Stand between a blower motor and its rubber mounts.
- Datum: middle of the four mounts, on their top faces. x runs across the shaft, y along it, away from the wheel.
- Mounts: 25 across, M8 threads, at (±80, ±110).
- Motor feet: M6 at (±56, ±45). The shaft axis is 211 up and the feet are 71 below it.
- The blower casing begins at y = -90, runs toward -y, and reaches 166 below the axis. The mount bolts under it must stay reachable.
- The mounts carry 14.5 kg in all. Torque 1.9 N m, peak 4.1. Speed 2800 rpm.
- Unfiltered indoor air.
- 240 a year.

The motor's feet must stand 140 above the mounts, with the casing hanging over the front pair. A hat section does this in one piece: a top, two legs and two outward feet, laser cut and folded from 3 mm S235, then powder-coated.

It is 160 over the legs, so the front leg stands 10 clear of the casing, and 220 long, which takes the mounts' 160 spacing with 30 to each end. The feet reach 18 past the mounts' axes. Under the casing, 42 mm is left above the feet for bolts and spanner.

Stress is small. The overhanging casing loads the front pair more, but even the whole weight there, 142 N acting 65 mm out from the motor's front bolts, makes 9230 N mm in the top, on a section of 310 mm³ net of the bolts' holes, or 30 MPa. The 3 mm is there for stiffness. The legs are weakest along the shaft, and whether they stay quiet at 47 Hz has to be tested on the first blower.

Holes are 9 for the mounts and 6.6 for the motor.

The part in OpenSCAD (millimetres):

```openscad
// Motor stool. Carries motor and scroll on four rubber mounts

$fn = 96;
eps = 1;

CLEAR_6 = 6.6;
CLEAR_8 = 9;

function grid(us, vs) = [for (v = vs, u = us) [u, v]];

function row(count, pitch, middle = 0) =
    [for (k = [0 : count - 1]) middle + (k - (count - 1) / 2) * pitch];

STOOL_T = 3;
STOOL_H = 140;
STOOL_W = 160;
STOOL_L = 220;
STOOL_TOE = 18;
BEND_R = 4;  // inside radius of the folds
MOUNT_X = row(2, 160);
MOUNT_Y = row(2, 220);
MOTOR_FEET = grid(row(2, 112), row(2, 90));

half = STOOL_W / 2 - STOOL_T;
top = STOOL_H - STOOL_T;
toe = MOUNT_Y[1] + STOOL_TOE;

// Holes at places, right through the stool.
module drill(places, diameter)
    for (place = places)
        translate([place[0], place[1], -eps])
            cylinder(d = diameter, h = STOOL_H + 2 * eps);

// The space under the sheet, grown by so much, with its corners rounded for the folds.
module under(growth = 0) {
    margin = 20;
    outer_r = BEND_R + STOOL_T;
    offset(r = growth - outer_r)
        offset(r = BEND_R + outer_r)
            offset(delta = -BEND_R)
                union() {
                    translate([-toe - margin, -margin])
                        square([2 * (toe + margin), margin]);
                    translate([-half, -margin])
                        square([2 * half, top + margin]);
                }
}

// Section of folded sheet: top, two legs and two feet turned outwards.
module folded()
    intersection() {
        difference() {
            under(STOOL_T);
            under();
        }
        translate([-toe, -eps])
            square([2 * toe, STOOL_H + 2 * eps]);
    }

difference() {
    rotate([90, 0, 90])
        linear_extrude(height = STOOL_L, center = true)
            folded();
    drill(grid(MOUNT_X, MOUNT_Y), CLEAR_8);
    drill(MOTOR_FEET, CLEAR_6);
}
```
